Inside the sealed box of a pool robot, a bracket holds the left travel motor and lines it up with its shaft seals. Datum: centre of the gearmotor's face; x along the shaft, y to the tail, z up (mm).

- Gearmotor: 36 across, 370 g, behind x 0. It has a pilot 22 across and 2 high, an 8 mm shaft, and four M3 threads, 6 deep, on a 28 circle at 45°.
- Box wall: inner face at x 9.4, with a round neck 13.2 across. The first seal begins at 11.5 and must not be touched. The shaft has to be central in the neck.
- Box floor: two bosses for ST3.5 screws at x −22 and −7, y 25, tops at z −42. A rib of the same height lies at x −4, y ±17.
- Torque: 1.13 N m at the motor's current limit, both ways.
- Dry, but warmed by the motor.
- 30,000 a year.

The bracket is an angle: an upright plate for the motor and a foot on the floor. It has to stay true while warm and under torque, so it is moulded in PA6 with 30 % glass.

The plate is 4 mm thick, and M3 × 8 screws reach 4 mm into the gearhead. A recess takes the motor's pilot. On the other side a hollow spigot of 13.1 mm enters the neck with 0.05 mm a side, and so centres the shaft in the seals. It ends at x 11.2, 0.3 mm short of the first seal.

The torque is held between the spigot and the foot, 42 mm apart: 1.13 / 0.042 = 27 N, or 13 N on each foot screw. The foot runs from the plate back to x −28 and sideways past the screws at y 25, where a screwdriver comes down beside the motor. Two gussets, 2.4 mm thick at their roots, tie foot and plate together.

The part in CadQuery (millimetres):

```python
"""Left mount. An angle: its origin is the middle of the gearmotor's face, with the shaft along +x. Its spigot centres the gearhead in the neck of the seals' seat."""

import cadquery as cq

FINE = 0.6  # draft of ribs, bosses and bores
SIDES = (1, -1)  # left, right
FIX = {2.2: (1.75, 2.4, 4.6), 2.9: (2.3, 3.2, 6.2), 3.5: (2.8, 3.9, 7.4), 4.2: (3.35, 4.6, 8.8)}
WHEELBASE, AXLE_Z = 205, 89
AXLE_Y = WHEELBASE / 2
DRIVE_MODULE, RING_TEETH, PINION_TEETH = 2, 64, 16
MOTOR_Y = -AXLE_Y + DRIVE_MODULE * (RING_TEETH - PINION_TEETH) / 2
SHAFT_D = 8
SEAT_X = 115.5
SEAT_NECK = 13.2
MOTOR_X = 104
MOTOR_D = 36
MOTOR_PILOT = 22
MOTOR_BOLTS = 14
MOUNT_THICK, MOUNT_Z, MOUNT_SCREWS = 4, 47, [(82, -29.5), (97, -29.5)]


def side_view(points, x=0):
    return cq.Wire.makePolygon([cq.Vector(x, y, z) for y, z in points], close=True)


def ruled(*wires):
    return cq.Workplane(obj=cq.Solid.makeLoft(list(wires), True))


foot, half = MOUNT_Z - AXLE_Z, MOTOR_D / 2 + 0.5
reach = min(x for x, _ in MOUNT_SCREWS) - 6 - MOTOR_X
spigot, end = SEAT_NECK / 2 - 0.05, SEAT_X - 0.3 - MOTOR_X

part = (
    cq.Workplane("YZ")
    .moveTo(-half, 0)
    .lineTo(-half, foot)
    .lineTo(half, foot)
    .lineTo(half, 0)
    .threePointArc((0, half), (-half, 0))
    .close()
    .polarArray(MOTOR_BOLTS, 45, 360, 4)
    .circle(1.6)
    .extrude(MOUNT_THICK)
)

part = part.union(
    cq.Workplane("XY")
    .polyline([(MOUNT_THICK, 0), (MOUNT_THICK, spigot + 0.3), (end - 3, spigot), (end - 0.5, spigot), (end, spigot - 0.5), (end, 0)])
    .close()
    .revolve(360, (0, 0, 0), (1, 0, 0))
)
part = part.cut(cq.Workplane("YZ").circle((MOTOR_PILOT + 0.1) / 2).extrude(2.2))
part = part.cut(cq.Workplane("YZ").circle((SHAFT_D + 1.2) / 2).extrude(end, taper=FINE))

y0, y1 = -half, MOUNT_SCREWS[0][1] - MOTOR_Y + 5.5
z0, z1 = foot, foot + MOUNT_THICK + 0.3
part = part.union(
    ruled(
        side_view([(y0, z0), (y1, z0), (y1, z1), (y0, z1)], MOUNT_THICK / 2),
        side_view([(y0 + 0.4, z0), (y1 - 0.4, z0), (y1 - 0.4, z1 - 0.4), (y0 + 0.4, z1 - 0.4)], reach),
    )
)

for side in SIDES:
    y = side * (half - 3)
    part = part.union(
        ruled(
            side_view([(y - 1.2, foot + 1), (y + 1.2, foot + 1), (y + 1.2, -16), (y - 1.2, -16)], 1),
            side_view([(y - 1, foot + 1), (y + 1, foot + 1), (y + 1, foot + 3), (y - 1, foot + 3)], -16),
        )
    )

screws = [(x - MOTOR_X, y - MOTOR_Y) for x, y in MOUNT_SCREWS]
part = part.cut(cq.Workplane("XY", origin=(0, 0, foot)).pushPoints(screws).circle(FIX[3.5][1] / 2).extrude(5))
part = part.cut(cq.Workplane("XY", origin=(0, 0, foot + MOUNT_THICK - 0.2)).pushPoints(screws).circle(4).extrude(1.2))

result = part
```
